At the tip of each drone arm a brushless motor needs a seat, and 1,600 seats are wanted a year. Lengths run outward from the inner edge of an 8 mm long, 40 mm wide metal block on the arm, which has M3 threads at 4 mm, 16 to either side; two posts with M3 threads stand at 69 mm, also 16 to either side, and the motor's axis is at 44.5 mm. Motors come with four M3 holes on a 25, 30 or 32 mm circle and a shaft end that needs a 12 mm opening, they pull upward with 25 N, and the seat can't reach inward past the block's edge.

Three bolt circles have to fit one seat. The 30 mm circle gets four round 3.4 mm holes on the axes, and four diagonal slots cover every circle from 22 to 34 mm, so 25 and 32 both fit. A 13 mm hole clears the shaft.

The plate is 73 x 40 mm, routed from 3 mm phenolic laminate, which is cheap and stiff enough here. Suppose the posts gave no help: 25 N at 35 mm bends the section beside the block, where three 4 mm vents leave 28 mm of width. That is 875 N mm on 42 mm³, or 21 MPa, well within the laminate's strength.

The four fixing holes are 3.2 mm, closer than the motor's, because they locate the plate. The outer corners are rounded to 3 mm, and a 21 x 3.4 mm slot lies across the outer end.

The part in CadQuery (millimetres):

```python
"""Motor plate."""

import cadquery as cq

SHEET = 3
CLEAR = {2.5: 2.9, 3: 3.4, 4: 4.5, 5: 5.5}  # clearance holes
MOUNT_W = 40
MOUNT_L = 73
MOUNT_INSET = 4
MOTOR_X, MOTOR_HOLE, MOTOR_CIRCLE, MOTOR_SLOT_CIRCLES, MOUNT_SCREW_HOLE = 44.5, 13, 30, (22, 34), 3.2
VENT_X, VENT_L, VENT_W, VENT_PITCH = 13.5, 12, 4, 7.5
END_SLOT_X, END_SLOT_L = 68, 21
SIDES = (1, -1)  # right, left
MOUNT_SCREWS = [(x, s * (MOUNT_W / 2 - MOUNT_INSET)) for x in (MOUNT_INSET, MOUNT_L - MOUNT_INSET) for s in SIDES]


def mount_blank(thickness):
    screws = cq.Workplane("XY").pushPoints(MOUNT_SCREWS).circle(MOUNT_SCREW_HOLE / 2).extrude(thickness)
    return (
        cq.Workplane("XY")
        .box(MOUNT_L, MOUNT_W, thickness, centered=(False, True, False))
        .edges("|Z and >X")
        .fillet(3)
        .cut(screws)
    )


def motor_plate(thickness):
    """Motor face: four M3 on a 30 circle, and four slots that take the 25 and 32 circles."""
    inner, outer = MOTOR_SLOT_CIRCLES
    motor = cq.Workplane("XY", origin=(MOTOR_X, 0, 0))
    bore = motor.circle(MOTOR_HOLE / 2).extrude(thickness)
    screws = motor.polarArray(MOTOR_CIRCLE / 2, 0, 360, 4).circle(CLEAR[3] / 2).extrude(thickness)
    slots = (
        motor.polarArray((inner + outer) / 4, 45, 360, 4)
        .slot2D((outer - inner) / 2 + CLEAR[3], CLEAR[3])
        .extrude(thickness)
    )
    vents = (
        cq.Workplane("XY")
        .pushPoints([(VENT_X, k * VENT_PITCH) for k in (-1, 0, 1)])
        .slot2D(VENT_L, VENT_W)
        .extrude(thickness)
    )
    end_slot = cq.Workplane("XY", origin=(END_SLOT_X, 0, 0)).slot2D(END_SLOT_L, CLEAR[3], 90).extrude(thickness)
    return mount_blank(thickness).cut(bore).cut(screws).cut(slots).cut(vents).cut(end_slot)


result = motor_plate(SHEET)
```
